A round plastic tray hangs from two arms at its rear and needs a support at one side, where its edge passes over a level tube of the frame.

The tube is 15.875 mm across. The tray is 428 mm across, and its flat underside lies 12 mm above the tube's axis. The tube runs 214 mm from the tray's centre, so the tray's edge just reaches over it. The support sits on the tube with its middle 38 mm behind the tray's centre, and it can be slid on before the frame is closed.

It takes about 15 N, three times that on a bump, and it must not cut into the tray. Two a year.

Between tube and tray there is a gap of only 4 mm, and the support must not roll. A sleeve round the tube, with a flat on top, does both jobs. I print it in PA12 powder, which is kind to the tray's plastic.

The bore is 16.2 mm, so the sleeve slides along the tube and leaves room for glue. The outside is 26 mm across, cut flat 12 mm above the axis, exactly at the tray's underside. That makes the flat 10 mm wide and leaves 3.9 mm of nylon under the load.

The tray's edge is curved and soon leaves a 10 mm flat. It stays on it for about 46 mm behind the tray's centre. The sleeve is 85 mm long and reaches from 80 mm behind the centre to 4 mm ahead, so it holds nearly all of that stretch. Its ends taper over 10 mm, so the tray meets no sharp step.

CAD program (build123d, mm):

```python
"""Tray rest."""

from functools import cache
from build123d import *

LEAD_IN = 0.5
BOWL_Z = 517
SOCKET_D = 16.2
BELT_Z = 505
REST_L = 85
NODE_R = 12


def turned(profile):
    """A half section of (radius, z) points, to revolve about z."""
    with BuildSketch(Plane.XZ) as half:
        Polygon(*profile, align=None)
    return half.sketch


def sleeve(profile, d):
    """An outer profile, closed through a bore with a lead-in at each end."""
    low, high = profile[0][1], profile[-1][1]
    return turned([*profile, (d / 2 + LEAD_IN, high), (d / 2, high - LEAD_IN), (d / 2, low + LEAD_IN), (d / 2 + LEAD_IN, low)])


@cache
def make_tray_rest():
    """A sleeve on the tube, which runs along z here; +x is up, and the tray's edge lies on the flat."""
    with BuildPart() as piece:
        revolve(sleeve([(NODE_R - 1.5, -REST_L / 2), (NODE_R + 1, 10 - REST_L / 2), (NODE_R + 1, REST_L / 2 - 10), (NODE_R - 1.5, REST_L / 2)], SOCKET_D), axis=Axis.Z)
        split(bisect_by=Plane.YZ.offset(BOWL_Z - BELT_Z), keep=Keep.BOTTOM)
    return piece.part


result = make_tray_rest()
```
